Ten boxes a year keep a field robot's electronics dry in rain, at 5 to 45 °C. From the middle of the underside, x runs across, y rearward, z up. Side plates 2 mm thick stand 244 apart, tops at z 16, with M4 screws at y ±53, z 9. A 238 × 165 lid with 14 mm corners closes on a gasket, M4 at (±109, ±72.5). A tray rests at z 8 on M3 points at x ±50, y −66 and 10. Floor: M25 glands at (−99, 0), (99, ±20); a hanging sensor, M3 at x −90 and −62, y −66; an air outlet at (58, −45). Rear wall, at z 23: a stop button (16 hole, x 76, struck with 150 N), a 30 mm fan (x 30), a switch (23 hole, x −10), a charging socket (13 hole, x −38). Antennas, 6.5 holes, sit at (x, z) −81, 33; −70, 12; −59, 33.

With this many openings and ten boxes a year, a mould never pays. I print it in PETG, open side up, with all the holes in place and brass inserts for the screws.

The shell is 238 wide, 3 mm short of each plate. Four pads fill that gap at the M4 screws, and ledges above them set the box down on the plates' top edges. The ledges slope at 45° beyond the pads, so they print without support.

Walls are 2.4 thick and widen near the top to a 6 mm rim for the gasket. Behind the stop button the wall is 5 thick for the blow, and behind the fan 7, which buries its 4 mm inserts.

A hood over the fan, 13 deep with a 45° roof, is open only below; a foam filter slides up into it. Cables and outgoing air use the floor, where rain doesn't run in.

CAD program (build123d, mm):

```python
"""Main box."""

from build123d import *

SIDES = (-1, 1)
SHEET = 2  # every plate and bracket
INSERT = {3: (4, 4), 4: (5, 6)}  # heat-set inserts by thread: outside, length
PLATE_X = 122  # inner faces of the side plates
PLATE_TOP = 188
BOX_Z = 172
BOX_W, BOX_L, BOX_R = 238, 165, 14  # as wide as the printer's bed allows
BOX_H = 48
BOX_WALL = 2.4
BOX_RIM = 6
LID_SCREWS = [(x, y) for x in (-109, 109) for y in (-72.5, 72.5)]
BOX_CORNER = 17
BOX_LUG_Y, BOX_LUG_L, BOX_LUG_OUT = 57, 22, 5.5
BOX_PAD_YS, BOX_PAD, BOX_PAD_Z = (-53, 53), (10, 13, 16), 9
GLAND_HOLE = 25.4
GLAND_PLACES = [(-99, 0), (99, -20), (99, 20)]
PANEL_Z, STOP_X, FAN_X, SWITCH_X, CHARGE_X = 23, 76, 30, -10, -38  # rear wall
STOP_WALL, STOP_WALL_W = 5, 40  # thick enough for a blow of the palm
STOP_HOLE, SWITCH_HOLE, CHARGE_HOLE, SMA_HOLE = 16.2, 23, 13.2, 6.5
FAN_PITCH = 24
FAN_WALL = 7
FAN_WALL_W = 34
HOOD_W, HOOD_OUT, HOOD_EAVES, HOOD_WALL = 42, 13, 31, 2  # keeps rain from the fan; open below
FILTER = (37, 36)
FILTER_SLOT = 3
FILTER_LIP = 3
FILTER_Z, FILTER_BARB = 2, 0.7  # it springs out over a barb on each lip
FAN_HOLES = [(x, y) for x in (-FAN_PITCH / 2, FAN_PITCH / 2) for y in (-FAN_PITCH / 2, FAN_PITCH / 2)]
VENT = (58, -45)
ANTENNAS = [(-81, 33), (-70, 12), (-59, 33)]
CLIMATE = (-76, -66)
CLIMATE_EAR = 14
CLIMATE_SCREWS = [(CLIMATE[0] + side * CLIMATE_EAR, CLIMATE[1]) for side in SIDES]
TRAY_Y = -28
TRAY_Z = 8
TRAY_SCREWS = [(x, TRAY_Y + y) for x in (-50, 50) for y in (-38, 38)]
UP = (Align.CENTER, Align.CENTER, Align.MIN)
X, Y, Z = Vector(1, 0, 0), Vector(0, 1, 0), Vector(0, 0, 1)


def facing(point, way, across=None):
    """A place whose z points the given way."""
    return Plane(origin=point, x_dir=across, z_dir=way).location


def outline(*corners):
    """A polygon of (x, y) or (x, y, corner radius)."""
    with BuildSketch() as shape:
        with BuildLine():
            Polyline(*[c[:2] for c in corners], close=True)
        make_face()
        for x, y, radius in (c for c in corners if len(c) == 3):
            fillet(shape.vertices().sort_by_distance((x, y, 0))[0], radius)
    return shape.sketch


def circles(*groups):
    """A sketch of circles, from pairs of places and a diameter."""
    with BuildSketch() as shape:
        for places, diameter in groups:
            with Locations(*places):
                Circle(diameter / 2)
    return shape.sketch


def box_outline(inset=0):
    with BuildSketch() as shape:
        RectangleRounded(BOX_W - 2 * inset, BOX_L - 2 * inset, BOX_R - inset)
    return shape.sketch


def box_corners(inset=1):
    """The four blocks that take the lid's screws."""
    with BuildSketch() as shape:
        with GridLocations(BOX_W, BOX_L, 2, 2):
            RectangleRounded(2 * BOX_CORNER, 2 * BOX_CORNER, 6)
        add(box_outline(inset), mode=Mode.INTERSECT)
    return shape.sketch


def box_shell(height, edge):
    """A tray, open at the top, whose wall widens into a rim for the gasket."""
    lip = height - 2
    with BuildPart() as shell:
        extrude(box_outline(), height)
        chamfer(shell.edges().group_by(Axis.Z)[0], edge)
        for z, inset in ((BOX_WALL, BOX_WALL + 1.5), (BOX_WALL + 1.5, BOX_WALL), (lip - 4.5, BOX_WALL), (lip, BOX_RIM), (height, BOX_RIM)):
            with BuildSketch(Plane.XY.offset(z)):
                add(box_outline(inset))
        loft(ruled=True, mode=Mode.SUBTRACT)
        with BuildSketch(Plane.XY.offset(BOX_WALL)):
            add(box_corners())
        extrude(amount=height - BOX_WALL)
    return shell.part


def box_lugs(*profile):
    """Four lugs on the side walls, from their section (out, z)."""
    with BuildPart() as lugs:
        with BuildSketch(Plane.XZ.offset(BOX_LUG_Y)):
            add(outline(*[(BOX_W / 2 + out, z) for out, z in profile]))
        extrude(amount=BOX_LUG_L / 2, both=True)
        mirror(about=Plane.XZ)
        mirror(about=Plane.YZ)
    return lugs.part


def hood_section(out, eaves, width, low=0):
    """A lean-to on the rear wall, with a roof at 45 degrees."""
    with BuildPart() as hood:
        with BuildSketch(Plane.YZ.offset(FAN_X)):
            add(outline((BOX_L / 2, low), (BOX_L / 2 + out, low), (BOX_L / 2 + out, eaves), (BOX_L / 2, eaves + out)))
        extrude(amount=width / 2, both=True)
    return hood.part


rear = Plane(origin=(0, BOX_L / 2, 0), x_dir=X, z_dir=-Y)
with BuildPart() as box:
    add(box_shell(BOX_H, 1.5))
    add(box_lugs((-1, BOX_H), (-1, BOX_H - 18), (BOX_LUG_OUT, BOX_H - 10), (BOX_LUG_OUT, BOX_H - 2), (BOX_LUG_OUT - 2, BOX_H)))
    with Locations(*[(side * (PLATE_X - BOX_PAD[0] / 2), y) for side in SIDES for y in BOX_PAD_YS]):
        Box(*BOX_PAD, align=UP)
    for side in SIDES:  # ledges that set the box down between the side plates
        for y in BOX_PAD_YS:
            with BuildSketch(Plane.XZ.offset(-y)):
                add(outline(*[(side * x, PLATE_TOP - BOX_Z + z) for x, z in ((BOX_W / 2 - 1, 0), (PLATE_X, 0), (PLATE_X + SHEET, SHEET), (BOX_W / 2 - 1, 4 * SHEET))]))
            extrude(amount=BOX_PAD[1] / 2, both=True)
    for x, wide, thick in ((STOP_X, STOP_WALL_W, STOP_WALL), (FAN_X, FAN_WALL_W, FAN_WALL)):
        with Locations((x, BOX_L / 2 - 1, BOX_WALL)):
            Box(wide, thick - 1, BOX_H - BOX_WALL, align=(Align.CENTER, Align.MAX, Align.MIN))
    add(hood_section(HOOD_OUT, HOOD_EAVES, HOOD_W))
    add(hood_section(HOOD_OUT - HOOD_WALL, HOOD_EAVES - 1, HOOD_W - 2 * (HOOD_WALL + FILTER_LIP)), mode=Mode.SUBTRACT)
    add(hood_section(FILTER_SLOT, FILTER_Z + FILTER[1], HOOD_W - 2 * HOOD_WALL, FILTER_Z), mode=Mode.SUBTRACT)
    add(hood_section(FILTER_SLOT - FILTER_BARB, FILTER_Z, HOOD_W - 2 * HOOD_WALL), mode=Mode.SUBTRACT)
    with Locations(*CLIMATE_SCREWS):
        Cylinder(4.5, TRAY_Z - 0.5, align=UP)
    with Locations(*TRAY_SCREWS):
        Cylinder(4.5, TRAY_Z, align=UP)
    with Locations(*[(x, y, TRAY_Z) for x, y in TRAY_SCREWS], *[facing((x, y, 0), -Z) for x, y in CLIMATE_SCREWS]):
        Hole(INSERT[3][0] / 2, INSERT[3][1] + 2)
    with Locations(rear.offset(FAN_WALL)), Locations(*[(FAN_X + x, PANEL_Z + z) for x, z in FAN_HOLES]):
        Hole(INSERT[3][0] / 2, INSERT[3][1] + 1.5)
    with Locations(*[(x, y, BOX_H) for x, y in LID_SCREWS], *[facing((side * PLATE_X, y, BOX_PAD_Z), X * side) for side in SIDES for y in BOX_PAD_YS]):
        Hole(INSERT[4][0] / 2, INSERT[4][1] + 2)
    with BuildSketch():
        add(circles((GLAND_PLACES, GLAND_HOLE)))
        with Locations(VENT), GridLocations(5, 0, 7, 1):
            SlotOverall(24, 2.5, rotation=90)
    extrude(amount=BOX_WALL, mode=Mode.SUBTRACT)
    with BuildSketch(rear):
        add(circles(([(STOP_X, PANEL_Z)], STOP_HOLE), ([(SWITCH_X, PANEL_Z)], SWITCH_HOLE), ([(CHARGE_X, PANEL_Z)], CHARGE_HOLE), (ANTENNAS, SMA_HOLE)))
        for x, length in ((-9, 15), (-4.5, 23), (0, 26), (4.5, 23), (9, 15)):  # the fan's grille
            with Locations((FAN_X + x, PANEL_Z)):
                SlotOverall(length, 2.7, rotation=90)
    extrude(amount=FAN_WALL, mode=Mode.SUBTRACT)

result = box.part
```
